Please design the sloping front deck of the rover's body. The arm is lowered through it, and a removable pane covers what stays open.

From the centreline, the rover's middle (ahead is negative) and the ground, in mm:
- The body sides' top edges run from (372, −604, 505) up to (345, −145, 722). Their flanges begin 45 up the slope. Their M4 nuts lie 19 inside that edge, at 81, 203, 336 and 452 along the slope.
- The nose ends below at −681, 211 each side of the centreline. The deck should reach just past it as an eave. A sensor frame stands on the nose, and its top is 2 below the deck.
- At the ridge, −145, the rear deck turns down in a vertical face 42 deep. It has five M4 nuts, 130 apart, 30 below the ridge. Nothing else supports the ridge between the sides.
- The pane is 342 wide each side at −590 and 312 at −175. It is held by 12 mm tape, 2 mm in from its front and side edges.

Outdoors, dusty, three a year.

What remains between the arm, the pane and the body sides is a flat frame, so I cut it from one sheet of 1.5 mm 5052-H32 and fold two edges.

The window is as large as the pane allows. It leaves the pane 18 to 20 mm of lap all round, enough for the 12 mm tape. That gives the widest way in for the arm and for hands.

A 690 mm ridge in plain 1.5 mm sheet would sag. The rear edge is therefore folded straight down by 42 mm and screwed to the rear deck's face at five places. The two flanges together make a beam from side to side.

The front runs on to −684, 3 mm past the nose, and tapers to 208 each side. It lies ahead of the sides' flanges, and 700 mm of plain 1.5 mm sheet, resting on its ends, would sag about 6 mm under its own weight, with the sensor frame only 2 mm below. The window's front edge therefore has a lip too, 596 long between the corner radii and folded 20 mm down. It raises the strip's second moment of area from 35 to about 4000 mm⁴, so that the sag at the lip is less than 0.1 mm. The strip's own 3 N, 56 mm ahead of the lip, still twist it by about 0.007 rad, which lowers the eave, 124 mm ahead, by 0.9 mm. That is about 1 mm in all, and clears the sensor frame. The lip stands 3.5 mm into the window, behind the tape. It is folded first, on a die no longer than itself.

Eight 4.5 mm holes along the sides and five in the flange clear the M4 screws. All the nuts are in the neighbours, so the side screws go in from above, and the ridge screws through the window.

The model, in CadQuery:

```python
"""Deck frame."""

import math
import cadquery as cq

X = cq.Vector(1, 0, 0)
CLEAR = {3: 3.4, 4: 4.5, 5: 5.5, 6: 6.6, 8: 9, 10: 10.3}


def both_sides(half):
    """The corners of an outline that is symmetric about x = 0."""
    return [*half, *((-x, y) for x, y in reversed(half))]


SKIN = 1.5
SKIN_R = 2
BELT_X = 372
BELT_Z = 505
BROW_Y = -604
PEAK_X = 345
PEAK_Y = -145
PEAK_Z = 722
NOSE_X = 211
BEAK_Y = -684
PANE = [(342, -590, 30), (312, -175, 8)]

BROW = cq.Vector(BELT_X, BROW_Y, BELT_Z)
PEAK = cq.Vector(PEAK_X, PEAK_Y, PEAK_Z)
DECK_UP = X.cross(PEAK - BROW).normalized()
DECK = cq.Plane(origin=(0, BROW_Y, BELT_Z), xDir=X, normal=DECK_UP)
SECTION = cq.Plane(origin=(0, BROW_Y, BELT_Z), xDir=DECK.yDir, normal=X)


def on_deck(y):
    """The distance up the slope of the deck, from the brow."""
    return (y - BROW_Y) / DECK_UP.z


def row(a, b, inset, shares):
    """Screws along the edge a to b."""
    edge = b - a
    way = cq.Vector(-edge.y, edge.x, 0).normalized()
    points = [a + edge * share + way * inset for share in shares]
    return [(p.x, p.y) for p in points]


DECK_SCREWS = row(cq.Vector(BELT_X, 0, 0), cq.Vector(PEAK_X, on_deck(PEAK_Y), 0), 19, (0.16, 0.4, 0.66, 0.89))
RIDGE_DEEP, RIDGE_SCREWS = 42, [(x, PEAK_Z - 30) for x in range(-260, 261, 130)]
RIDGE_ANGLE = math.pi / 2 + math.atan2(-DECK_UP.y, DECK_UP.z)
WINDOW_LIP = (298, 20)  # half its length, which ends short of the window's corner radii, and its depth


def setback(angle):
    """From the corner of a fold to the start of its bend."""
    return SKIN_R * math.tan(angle / 2)


def lip(corner, angle, half, deep, radius=3):
    """A flange that is folded down from the deck, with its bend."""
    start = corner - setback(angle)
    flat = deep - setback(angle)

    def at(r, turn, along=0):
        return (
            start + r * math.sin(turn) + along * math.cos(turn),
            -SKIN_R + r * math.cos(turn) - along * math.sin(turn),
        )

    outer = SKIN_R + SKIN
    return (
        cq.Workplane(SECTION)
        .moveTo(*at(SKIN_R, 0))
        .threePointArc(at(SKIN_R, angle / 2), at(SKIN_R, angle))
        .lineTo(*at(SKIN_R, angle, flat))
        .lineTo(*at(outer, angle, flat))
        .lineTo(*at(outer, angle))
        .threePointArc(at(outer, angle / 2), at(outer, 0))
        .close()
        .extrude(half, both=True)
        .faces("<Z")
        .edges("not |X")
        .fillet(radius)
    )


# The deck, up to the bend at the ridge
ridge = on_deck(PEAK_Y - SKIN)
ridge_half = PEAK_X - 2.5
rim = both_sides([
    (NOSE_X - 3, on_deck(BEAK_Y)),
    (BELT_X, 0),
    (ridge_half, ridge - setback(RIDGE_ANGLE)),
])
window = both_sides([
    (PANE[0][0] - 20, on_deck(PANE[0][1] + 18)),
    (PANE[1][0] - 18, on_deck(PANE[1][1] - 16)),
])
rim_sketch = cq.Sketch().polygon([*rim, rim[0]]).vertices("not >Y").fillet(2).reset()
window_sketch = (
    cq.Sketch()
    .polygon([*window, window[0]])
    .vertices("<Y").fillet(20).reset()
    .vertices(">Y").fillet(8).reset()
)
opening = cq.Workplane(DECK).placeSketch(window_sketch).extrude(SKIN)
deck_holes = cq.Workplane(DECK).pushPoints(both_sides(DECK_SCREWS)).circle(CLEAR[4] / 2).extrude(SKIN)
deck = cq.Workplane(DECK).placeSketch(rim_sketch).extrude(SKIN).cut(opening).cut(deck_holes)

# Both decks are folded down at the ridge and screwed together, as a beam from flank to flank.
ridge_holes = (
    cq.Workplane("XZ", origin=(0, PEAK_Y, 0))
    .pushPoints(RIDGE_SCREWS)
    .circle(CLEAR[4] / 2)
    .extrude(SKIN)
)
ridge_flange = lip(ridge, RIDGE_ANGLE, ridge_half, RIDGE_DEEP).cut(ridge_holes)

# It stiffens the front strip. Its bend starts at the window's edge.
window_lip = lip(window[0][1] + SKIN_R, math.pi / 2, *WINDOW_LIP)

result = deck.union(ridge_flange).union(window_lip)
```
